Design the upright side member of a welded door frame. There are two to a door, 400 a year, and one drawing should do for both.

The frame measures 366 wide and 756 high outside; its top and bottom rails are 20 mm square. Datum is the middle of the member's outer edge face, at half height. At the lock side an 8 mm bolt comes through that face there, 5 deep, with its axis 1.4 toward the cabinet from the frame's mid-plane. A strike plate, 20 x 60 x 3, lies on the same face and takes M3 screws 20 above and below, 2 toward the cabinet. The door's skin is taped to the outer side on a strip 19 wide, and a soft gasket presses on the inner side. Somebody may pull at the locked door with 100 N. Keep the door light.

Matching the rails, the stile is 20 mm square aluminium tube, 6063 with 2 mm walls, cut at 45° on both ends so that the frame closes with four welded mitres and no open tube ends. Its long side is the full 756.

The flat 20 mm sides give the tape its 19 and the gasket a smooth face. A pull of 100 N at half height is 19 Nm; on the section beside the bolt's hole, about 750 mm³, that makes 25 MPa.

The hole for the bolt is 13 across and goes through the outer wall only. The bolt sits 1.4 off centre, so 1.1 stays free on its tight side, and the strike plate alone does the locating. Two M3 threads for the strike are tapped straight into the 2 mm wall. The hinge side gets the same holes and leaves them unused, which saves a second part.

The part in CadQuery (millimetres):

```python
"""Door stile. It lies along x, with the origin in the tube's middle: the brief's datum is at y = 10, and the door's skin is toward +z."""

import cadquery as cq

SIDES = (1, -1)
TUBE = 20
TUBE_WALL = 2
DOOR_FRAME_Z = (306, 1062)
STRIKE_SCREWS = [(-2, s * 20) for s in SIDES]
BOLT_WAY = 13

STILE_L = DOOR_FRAME_Z[1] - DOOR_FRAME_Z[0]


def mitred_tube(length):
    """Along x, with its long side toward +y."""
    long, short = length / 2, length / 2 - TUBE
    return (
        cq.Workplane("XY")
        .polyline([(-short, -TUBE / 2), (short, -TUBE / 2), (long, TUBE / 2), (-long, TUBE / 2)])
        .close()
        .extrude(TUBE / 2, both=True)
        .cut(cq.Workplane("XY").box(length, TUBE - 2 * TUBE_WALL, TUBE - 2 * TUBE_WALL))
    )


STILE_FACE = cq.Plane(origin=(0, TUBE / 2, 0), xDir=(0, 0, 1), normal=(0, 1, 0))  # its long side, with x toward the door's skin

stile = mitred_tube(STILE_L)
for d, places in ((BOLT_WAY, [(0, 0)]), (3, STRIKE_SCREWS)):
    stile = stile.cut(
        cq.Workplane(STILE_FACE).pushPoints(places).circle(d / 2).extrude(1.5 * TUBE_WALL, both=True)
    )

result = stile
```
